- Holds one arm's gearbox under a robot's head plate and takes the arm's lower stop.
- Datum: gearbox axis in its seat plane; x outward along the arm, y up, z toward the motor.
- Gearbox: flange 118 x 8 mm, pilot 90 x 19 mm toward -z, sixteen M5 x 20 on a 109 mm circle. Peak torque 193 Nm.
- Head plate: underside at y 90. At z -8.5, two M8 screws at x ±18 reach 14 mm down, and two 6 mm dowels at x ±50 reach 8 mm.
- Centre plate: edge face at z -21, underside at y 36, M6 thread at x -53, y 43.
- Stop pad 25 x 18 x 12 mm: top at y 19, x -60 to -35, z -21 to -39. It pushes up with about 18 kN.
- Calibration fixture: 8.5 mm hole at (0, 67.5); two 4.025 mm studs, pressed into 4 mm holes at (±35, 67.5).
- 450 a year.

Seat, top edge and stop must keep their places to each other, so I mill all of them in one piece of 6061, 25 mm thick. The gearbox seat is sunk 4 mm, which leaves 21 mm. The M5 threads with their drill room take 15.9 mm and stay blind. Each of the sixteen screws carries only 193 / (0.0545 x 16) = 221 N.

The stop's lug grows out of the inner face, 25 mm wide, 16.5 high and 18 deep. Its top ends 0.5 mm under the centre plate. The 90 mm bore takes a corner off its root and leaves 19 mm at the underside. Counting only that width, 18,000 N at 9 mm gives 162,000 / (19 x 16.5² / 6) = 188 MPa, under the alloy's yield of roughly 275 MPa.

The top edge has two M8 threads, 16 mm deep, and two dowel holes reamed 0.02 mm under size for a press fit. The tie screw's head is counterbored from the motor side, at x -53 only. A second such hole at x 53 would meet no thread and leave only 0.7 mm to the bevel at the inner face.

CAD program (FreeCAD, mm):

```python
"""Bracket. Origin on the gearbox's axis in the outer face; y is up."""

import math
import FreeCAD as App
import Part
from FreeCAD import Vector

LEAD = 0.5
PITCH = {3: 0.5, 4: 0.7, 5: 0.8, 6: 1.0, 8: 1.25, 10: 1.5}
TAP_DRILL = {3: 2.5, 4: 3.3, 5: 4.2, 6: 5.0, 8: 6.8, 10: 8.5}
CLEAR = {3: 3.4, 4: 4.5, 5: 5.5, 6: 6.6, 8: 9.0}
COUNTERBORE = {4: 8, 5: 10, 6: 11, 8: 15}
DRILL_PAST = 3  # pitches of drilled hole under a thread
DOWEL_D = 6
DOWEL_HOLE = 9
DOWEL_PRESS = 0.02
HEAD_TOP, HEAD_T = 110, 20  # the head plate's top, from the gearbox's axis, and its thickness
HEAD_UNDER = HEAD_TOP - HEAD_T
BRACKET_T = 25
BRACKET_HALF = 60
BRACKET_BEVEL, BRACKET_BEVEL_ANGLE = 3, 30
BRACKET_BEVEL_DEPTH = BRACKET_BEVEL / math.tan(math.radians(BRACKET_BEVEL_ANGLE))
RECESS_D, RECESS_DEPTH, RECESS_TOP = 121, 4, 36
BRACKET_SCREWS_X, BRACKET_DOWELS_X, BRACKET_THREAD = (-18, 18), (-50, 50), 16
TIE_X = 53
TIE_Z = 43
TIE_SINK = 6.5
GAUGE_Z, GAUGE_D = 67.5, 8.5  # the calibration fixture's pin goes in here and rests on the two datum pegs
PEG_X = 35
PEG_STUD_D = 4
CENTRE_TOP = 50
CENTRE_T = 14
CENTRE_PLAY = 0.5
GEAR_PCD = 109
GEAR_SCREWS = 16
GEAR_THREAD = 13.5
GEAR_PILOT_D = 90
PAD_T = 12
STOP_NEAR, STOP_FAR, STOP_FACE = -35, -BRACKET_HALF, 7
STOP_W = 18
STOP_LUG_UNDER, STOP_LUG_TOP = STOP_FACE + PAD_T, CENTRE_TOP - CENTRE_T - CENTRE_PLAY
PILOT_DEPTH = BRACKET_T - RECESS_DEPTH + 0.5  # the gearbox's bore runs out under the lug

# the ways a hole goes in from its mouth
BACK = Vector(0, 0, -1)
FORWARD = Vector(0, 0, 1)
DOWN = Vector(0, -1, 0)


def drilled(mouth, into, diameter, depth):
    return Part.makeCylinder(diameter / 2, depth, mouth, into)


def countersunk(mouth, into, diameter):
    return Part.makeCone(diameter / 2, 0, diameter / 2, mouth, into)


def seat(mouth, into, diameter, depth, lead=LEAD):
    """A bore that something fits, with its lead-in."""
    bore = drilled(mouth, into, diameter, depth)
    if depth > diameter / 2:
        return bore.fuse(countersunk(mouth, into, diameter + 2 * lead))
    return bore.fuse(Part.makeCone(diameter / 2 + lead, diameter / 2 - lead, 2 * lead, mouth, into))


def tapped(mouth, into, size, depth):
    """A blind thread, with the tap drill's room under it."""
    thread = drilled(mouth, into, size, depth)
    return thread.fuse(drilled(mouth, into, TAP_DRILL[size], depth + DRILL_PAST * PITCH[size]))


def counterbored(mouth, into, size, sink, depth):
    return drilled(mouth, into, COUNTERBORE[size], sink).fuse(drilled(mouth, into, CLEAR[size], depth))


def bracket_outline():
    left, right = Vector(-BRACKET_HALF, 0, 0), Vector(BRACKET_HALF, 0, 0)
    round_end = Part.Arc(left, Vector(0, -BRACKET_HALF, 0), right).toShape()
    sides = Part.makePolygon([right, Vector(BRACKET_HALF, HEAD_UNDER, 0), Vector(-BRACKET_HALF, HEAD_UNDER, 0), left])
    return Part.Face(Part.Wire([round_end] + sides.Edges))


def bracket_recess(past=10):
    half = BRACKET_HALF + past
    disc = Part.makeCylinder(RECESS_D / 2, RECESS_DEPTH, Vector(0, 0, -RECESS_DEPTH))
    below = Part.makeBox(2 * half, RECESS_TOP + half, RECESS_DEPTH, Vector(-half, -half, -RECESS_DEPTH))
    return disc.fuse(below).removeSplitter()


def stop_lug():
    return Part.makeBox(
        STOP_NEAR - STOP_FAR,
        STOP_LUG_TOP - STOP_LUG_UNDER,
        STOP_W,
        Vector(STOP_FAR, STOP_LUG_UNDER, -BRACKET_T - STOP_W),
    )


bracket = bracket_outline().extrude(Vector(0, 0, -BRACKET_T))
bracket = bracket.cut(bracket_recess())
bracket = bracket.fuse(stop_lug()).removeSplitter()

bevel = [(-BRACKET_BEVEL, 0), (BRACKET_BEVEL, 0), (BRACKET_BEVEL, 2 * BRACKET_BEVEL_DEPTH)]
corners = [Vector(BRACKET_HALF + x, -HEAD_UNDER, z - BRACKET_T) for x, z in bevel]
bevel_face = Part.Face(Part.makePolygon(corners + corners[:1]))
bracket = bracket.cut(bevel_face.extrude(Vector(0, 2 * HEAD_UNDER, 0)))

holes = [seat(Vector(0, 0, -RECESS_DEPTH), BACK, GEAR_PILOT_D, PILOT_DEPTH)]
for i in range(GEAR_SCREWS):
    angle = 2 * math.pi * i / GEAR_SCREWS
    mouth = Vector(GEAR_PCD / 2 * math.cos(angle), GEAR_PCD / 2 * math.sin(angle), -RECESS_DEPTH)
    holes.append(tapped(mouth, BACK, 5, GEAR_THREAD))
holes.append(counterbored(Vector(-TIE_X, TIE_Z, 0), BACK, 6, TIE_SINK, BRACKET_T))
holes.append(drilled(Vector(0, GAUGE_Z, 0), BACK, GAUGE_D, BRACKET_T))
for x in (-PEG_X, PEG_X):
    holes.append(seat(Vector(x, GAUGE_Z, -BRACKET_T), FORWARD, PEG_STUD_D, BRACKET_T))
for x in BRACKET_SCREWS_X:
    holes.append(tapped(Vector(x, HEAD_UNDER, -BRACKET_T / 2), DOWN, 8, BRACKET_THREAD))
for x in BRACKET_DOWELS_X:
    holes.append(seat(Vector(x, HEAD_UNDER, -BRACKET_T / 2), DOWN, DOWEL_D - DOWEL_PRESS, DOWEL_HOLE))
for hole in holes:
    bracket = bracket.cut(hole)

result = bracket.removeSplitter()
Part.show(result)
```
